- Joins the halves of a telescopic shaft that turns a robot's gripper. It sits on the ends of two rods, and a third tube slides through it.
- Datum: the shaft's axis.
- Rods: hollow, 14.6 × 24.6 mm, at 20.5 mm each side of the axis, long sides parallel. They end in the block. A 3.4 mm hole runs through each from short side to short side, 9 mm from its end.
- Sliding tube: 19.6 × 29.6 mm on the axis, long side parallel to the rods'. Its long faces are flat over 24.5 mm.
- Hard anodising adds 0.03 mm to each width. Before it, the widths are held to 0.025 mm each way.
- Torque up to 20 Nm either way. The tube slides up to 525 mm, without grease.
- Turning play under 0.4° each way.
- Wash water must stay out of the rods' open ends, and a worn block must come off without breaking a bond.
- 30 a year.

Dry sliding on a hard coat over food suits acetal, and 30 blocks a year suit milling.

The block is 66 × 43 × 24 mm. The tube runs through a window 0.12 mm larger than itself, of which the coat takes 0.03. Over the 24.5 mm flat, 0.09 mm of play gives 0.21° each way. The openings' flats are held to 0.025 mm each way, so a loose pair has 0.165 mm of play and turns 0.39° each way, inside the limit too. A tight pair keeps 0.015 mm and slides; in a window only 0.1 mm larger, it would lack 0.005 mm and bind.

The flats carry the torque. At 20 Nm, the pressure averages about 6 MPa if only the tube's long faces bear, each on half its width.

The rods sit in pockets 21 mm deep. A 3 mm floor closes their ends, and bedding in silicone keeps water out. An M3 cross screw through each rod only keeps the block on, so it comes off with a key. The walls between window and pockets are 3.3 mm. Outer edges are rounded by 2 mm, and a shallow groove runs round the middle.

The model, in build123d:

```python
"""Guide block."""

from typing import NamedTuple
from build123d import *

ROD_STOCK = (15, 25)
TUBE_STOCK = (20, 30)
SHAFT_ROD_AT = 20.5
SHAFT_SKIM = 0.2
BLOCK_L, BLOCK_W, BLOCK_T, BLOCK_R, BLOCK_ROUND, BLOCK_SEAM = 66, 43, 24, 10, 2, 1.2
BLOCK_FLOOR, WINDOW_R = 3, 2.5  # each free end sits in a blind pocket, bedded with its cross screw in food-grade silicone, so that no wash water gets in
BLOCK_PLAY = 0.12  # of the tubes in pockets and windows; their hard coat takes 0.03 of it, and the tolerances up to 0.075
LEAD_IN = 0.5
POCKET_DEPTH = BLOCK_T - BLOCK_FLOOR
Y = Vector(0, 1, 0)
PITCH = {3: 0.5, 4: 0.7, 5: 0.8, 6: 1, 8: 1.25, 10: 1.5, 12: 1.75, 16: 2, 20: 2.5}


class Drilling(NamedTuple):
    """A hole from its mouth along its way. kind: drill, tap or ream; seat: a counterbore's diameter and depth."""
    at: tuple
    way: Vector
    d: float
    depth: float
    kind: str = "drill"
    blind: bool = False
    seat: tuple = None
    fine: float = None

    @property
    def pitch(self):
        return self.fine or PITCH[self.d]

    @property
    def drilled(self):
        """Diameter and depth of the drilling under a thread or a reamer."""
        if self.kind == "tap":
            return round(self.d - self.pitch + 0.01, 1), self.depth + 2.5 * self.pitch * self.blind
        return (round(self.d - 0.2, 1), self.depth + self.blind) if self.kind == "ream" else (self.d, self.depth)


ROD_PAIR, ON_AXIS = (-SHAFT_ROD_AT, SHAFT_ROD_AT), (0,)
BLOCK_SCREWS = {held: [Drilling((x, BLOCK_W / 2, BLOCK_T / 2), -Y, 3.4, BLOCK_W / 2, seat=(6.5, 3)) for x in held] for held in (ROD_PAIR, ON_AXIS)}
BLOCK_THREADS = {held: [Drilling((x, -BLOCK_W / 2, BLOCK_T / 2), Y, 3, BLOCK_W / 2, "tap") for x in held] for held in (ROD_PAIR, ON_AXIS)}


def drill(holes):
    """Cuts the holes from the part being built."""
    tools = []
    for h in holes:
        mouth = Plane(h.at, z_dir=h.way)
        tools += [Solid.make_cylinder(d / 2, depth + 1, mouth.offset(-1)) for d, depth in {(h.d, h.depth), h.drilled, h.seat or h.drilled} if d >= h.d or h.blind]
    for tool in tools:
        add(tool, mode=Mode.SUBTRACT)


def resized(stock, by):
    """A tube's two widths, changed by so much a side."""
    return [width + 2 * by for width in stock]


def block_openings(held):
    """Place, widths and depth of the opening for each tube: a pocket if the block holds it, else a window."""
    tubes = [(x, stock) for stock, places in ((ROD_STOCK, ROD_PAIR), (TUBE_STOCK, ON_AXIS)) for x in places]
    return [(x, resized(stock, BLOCK_PLAY / 2 - SHAFT_SKIM), POCKET_DEPTH if x in held else BLOCK_T) for x, stock in tubes]


held = ROD_PAIR

with BuildPart() as part:
    with BuildSketch():
        RectangleRounded(BLOCK_L, BLOCK_W, BLOCK_R)
    extrude(amount=BLOCK_T)
    fillet(part.edges().filter_by(Axis.Z, reverse=True), BLOCK_ROUND)
    with BuildSketch(Plane.XY.offset(BLOCK_T / 2)):  # the groove round the middle
        Rectangle(BLOCK_L + 2, BLOCK_W + 2)
        RectangleRounded(BLOCK_L - BLOCK_SEAM, BLOCK_W - BLOCK_SEAM, BLOCK_R - BLOCK_SEAM / 2, mode=Mode.SUBTRACT)
    extrude(amount=BLOCK_SEAM / 2, both=True, mode=Mode.SUBTRACT)
    for x, widths, depth in block_openings(held):
        with BuildSketch():
            with Locations((x, 0)):
                RectangleRounded(*widths, WINDOW_R)
        extrude(amount=depth, mode=Mode.SUBTRACT)
    ends = part.faces().filter_by(Plane.XY).sort_by(Axis.Z)
    chamfer([edge for face in (ends[0], ends[-1]) for mouth in face.inner_wires() for edge in mouth.edges()], LEAD_IN)
    drill(BLOCK_SCREWS[held] + BLOCK_THREADS[held])

result = part.part
```
